A resolver's stator must sit true to the shaft at the back of a servo motor, close behind an electromagnetic brake whose stray field would disturb it. Measure from the housing's ledge, plus toward the brake. Angles run anticlockwise as seen from the brake, with 90° up.

- Ledge: bore 120 mm, three M5 threads at radius 68, at 30, 150 and 270°. Behind it the housing opens to 156 mm.
- The brake's rear face is at +23.7 mm.
- Resolver stator: 52 mm outside, from -6.2 to +15.8 mm. It is turned to its electrical zero, then clamped from behind by a ring with three M3 screws at radius 34.5.
- Its 32 mm rotor turns inside.
- Brake and sensor wires come through near radius 49, 310°. A 5.5 mm bundle goes forward again at the top, more than 50 mm above the axis.
- A socket strip is held from behind by two M3 screws, 45 and 65 mm from the axis toward 0°, 12 mm up. 200 a year.

The brake's magnet is only a few millimetres away, so the carrier is made of steel and doubles as a screen. Its cup has a 6 mm wall and a 3 mm lip toward the brake, and ends 4.9 mm short of it. Free-cutting steel suits the amount of turning, and zinc plating protects it.

A 119.96 mm spigot centres it in the ledge, and the stator's bore is 52.02 mm, so the stator can turn while it is being set. These are sizes after plating: 8 µm of zinc takes 0.016 mm off the bore, nearly all its play, so the bore is turned to 52.036 mm first. The stator stands 0.2 mm proud of the rear face, which lets the clamp ring press on it and not on the carrier.

The disc is 152 mm across and 6 mm thick. With the 4 mm spigot behind them, the clamp's blind M3 threads have 10 mm of metal. The top is cut off 46 mm above the axis for the bundle, and an 18 mm window passes the other wires.

The part in FreeCAD (millimetres):

```python
"""Resolver carrier. z = 0 lies on the housing's ledge; the top is cut away for the wires."""

import math
import FreeCAD as App
import Part
from FreeCAD import Vector

HALF = 92.5  # half the width of the motor's square body
FLANGE_T = 36
BODY_L = 342
NECK_L = 13
PLATE_T = 13
Z_BODY = -FLANGE_T
Z_SHIELD = Z_BODY - BODY_L
Z_HOUSING = Z_SHIELD - NECK_L - PLATE_T
LEAD = 0.5  # lead-in chamfer
PLAY = 0.04
CLEAR = {3: 3.4, 4: 4.5, 5: 5.5, 6: 6.6, 8: 9}  # clearance holes
PITCH = {3: 0.5, 4: 0.7, 5: 0.8, 6: 1, 8: 1.25, 10: 1.5}
CORE = {3: 2.5, 4: 3.3, 5: 4.2, 6: 5, 8: 6.8, 10: 8.5}  # tap drills
LEDGE_AT = 90
LEDGE_T = 8
LEDGE_BORE = 120
NIP = 0.2
Z_CARRIER = Z_HOUSING - LEDGE_AT - LEDGE_T
CARRIER_D, CARRIER_T, CARRIER_SPIGOT, CARRIER_CUP_D, CARRIER_LIP, CARRIER_LIP_D = 152, 6, 4, 64, 3, 46
CARRIER_SCREW_R, CARRIER_ANGLES, CARRIER_TOP = 68, (30, 150, 270), 46
WINDOW_D, WINDOW_R, WINDOW_ANGLE = 18, 49, 310
RESOLVER_D = 52
RESOLVER_L = 22
Z_RESOLVER = Z_CARRIER - CARRIER_T - NIP  # its rear face
CLAMP_R = 34.5
CLAMP_ANGLES = (0, 120, 240)
HEADER_X = 55
HEADER_Y = 0
HEADER_L = 16
HEADER_PITCH = 20


def polar(radius, angle):
    return radius * math.cos(math.radians(angle)), radius * math.sin(math.radians(angle))


def spots(radius, angles):
    return [polar(radius, a) for a in angles]


def drilled(size, thread):
    """Depth of the tap drill for a blind thread."""
    return thread + 3 * PITCH[size]


def chamfered(points):
    """Opens each corner (r, z, chamfer) of a turned outline into two points."""
    out = []
    for k, (r, z, *chamfer_size) in enumerate(points):
        for other in (points[k - 1], points[(k + 1) % len(points)]) if chamfer_size else ():
            share = chamfer_size[0] / math.dist((r, z), other[:2])
            out.append((r + (other[0] - r) * share, z + (other[1] - z) * share))
        if not chamfer_size:
            out.append((r, z))
    return out


def turned(points):
    outline = [Vector(r, 0, z) for r, z in chamfered(points)]
    section = Part.Face(Part.makePolygon(outline + outline[:1]))
    return section.revolve(Vector(0, 0, 0), Vector(0, 0, 1), 360)


def stepped_hole(d, length, drill, depth, point):
    tip = drill / 2 / math.tan(math.radians(point / 2))
    beyond = [(drill / 2, -depth)] if depth > length else []
    return turned([(0, 0), (d / 2, 0), (d / 2, -length), (drill / 2, -length), *beyond, (0, -depth - tip)])


def tapped(size, thread, depth=None, point=118):
    """A blind tapped hole from z = 0 down, with its tap drill."""
    return stepped_hole(size, thread, CORE[size], depth or drilled(size, thread), point)


def facing_back(x, y, z):
    """A place on a face that looks to the rear."""
    return App.Placement(Vector(x, y, z), App.Rotation(Vector(1, 0, 0), 180))


CARRIER_SPOTS = spots(CARRIER_SCREW_R, CARRIER_ANGLES)
CLAMP_SPOTS = spots(CLAMP_R, CLAMP_ANGLES)
HEADER_SPOTS = [(HEADER_X + k * HEADER_PITCH / 2, HEADER_Y + HEADER_L * 3 / 4) for k in (-1, 1)]
CUP_FLOOR = Z_RESOLVER + RESOLVER_L - Z_CARRIER
CUP_END = CUP_FLOOR + CARRIER_LIP
CARRIER_OUTSIDE = [(CARRIER_CUP_D / 2, CUP_END, LEAD), (CARRIER_CUP_D / 2, CARRIER_SPIGOT), ((LEDGE_BORE - PLAY) / 2, CARRIER_SPIGOT, LEAD), ((LEDGE_BORE - PLAY) / 2, 0), (CARRIER_D / 2, 0), (CARRIER_D / 2, -CARRIER_T)]
CARRIER_BORE = [((RESOLVER_D + PLAY / 2) / 2, -CARRIER_T, LEAD), ((RESOLVER_D + PLAY / 2) / 2, CUP_FLOOR), (CARRIER_LIP_D / 2, CUP_FLOOR), (CARRIER_LIP_D / 2, CUP_END)]
CLAMP_THREAD = 6


def through(d, x, y):
    return Part.makeCylinder(d / 2, 2 * CUP_END, Vector(x, y, -CUP_END))


carrier = turned(CARRIER_OUTSIDE + CARRIER_BORE)
cuts = [Part.makeBox(CARRIER_D, HALF, 2 * CUP_END, Vector(-CARRIER_D / 2, CARRIER_TOP, -CUP_END))]
cuts.append(through(WINDOW_D, *polar(WINDOW_R, WINDOW_ANGLE)))
cuts += [through(CLEAR[5], x, y) for x, y in CARRIER_SPOTS]
cuts += [through(3, x, y) for x, y in HEADER_SPOTS]  # M3
for x, y in CLAMP_SPOTS:
    cuts.append(tapped(3, CLAMP_THREAD).transformed(facing_back(x, y, -CARRIER_T).toMatrix()))

result = carrier.cut(cuts).removeSplitter()
Part.show(result)
```
